Design the latch arm that a quarter-turn key lock swings behind a door frame's lip to keep casual hands out of an indoor electrical box; 3,000 are needed yearly. From the lock's axis and the seat at its rear end, the arm fits a 7 mm square 1.8 mm high and is held by an M4 screw with a 12 mm washer, the 19 mm lock barrel ends 1 mm in front of the seat, and the lip lies 30 to 38 mm to the side with its back face 7.7 mm in front of the seat. The arm hangs down when open and turns 90 degrees to lock, the case's side wall is 62 mm from the axis, and a push on the door lands on the lip, so the arm only resists a hand pulling the door.

The lip lies 7.7 mm nearer the door than the lock's seat, so a flat arm would leave the door loose by that much. I crank the arm forward 7 mm, which leaves 0.7 mm of play for it to swing in behind the lip.

It is laser-cut from 2 mm DC01, bent twice and zinc plated. The thickness is 0.2 mm more than the height of the lock's square, so the washer presses on the arm before it meets the square. The 7.2 mm square hole gives 0.2 mm of play.

The arm stays flat for nearly 13 mm from the axis, then rises at 45 degrees. That keeps the crank outside the barrel, whose radius is 9.5 mm. It is flat again from about 22 mm, well before the lip begins at 30 mm. Its reach of 42 mm covers the whole lip and stays 20 mm short of the side wall. The arm is 16 mm wide, with 7 mm corner radii.

CAD program (build123d, mm):

```python
"""Cam. Cranked toward the door, to bear on the back of the lip."""

from build123d import *

SHEET = 1
RECESS = 13
PROUD = 2
FILM = 0.3
LOCK_L = 24
CAM_T, CAM_W, CAM_REACH, CAM_SQUARE, CAM_PLAY = 2, 16, 42, 7, 0.7


def folded(points, t):
    """Section of a bent sheet, from the corners of its middle line."""
    with BuildSketch() as section:
        for side in (Side.LEFT, Side.RIGHT):
            with BuildLine():
                FilletPolyline(*points, radius=1.5 * t)
                offset(amount=t / 2, side=side)
            make_face()
    return section.sketch


crank = LOCK_L - PROUD - FILM - RECESS - SHEET - CAM_PLAY
with BuildPart() as cam:
    with BuildSketch(Plane.XZ):
        add(folded([(-CAM_W / 2, -CAM_T / 2), (14, -CAM_T / 2), (14 + crank, crank - CAM_T / 2),
                    (CAM_REACH, crank - CAM_T / 2)], CAM_T))
    extrude(amount=CAM_W, both=True)
    with BuildSketch():
        with Locations((CAM_REACH / 2 - CAM_W / 4, 0)):
            RectangleRounded(CAM_REACH + CAM_W / 2, CAM_W, 7)
        RectangleRounded(CAM_SQUARE + 0.2, CAM_SQUARE + 0.2, 0.5, mode=Mode.SUBTRACT)
    extrude(amount=LOCK_L, both=True, mode=Mode.INTERSECT)

result = cam.part
```
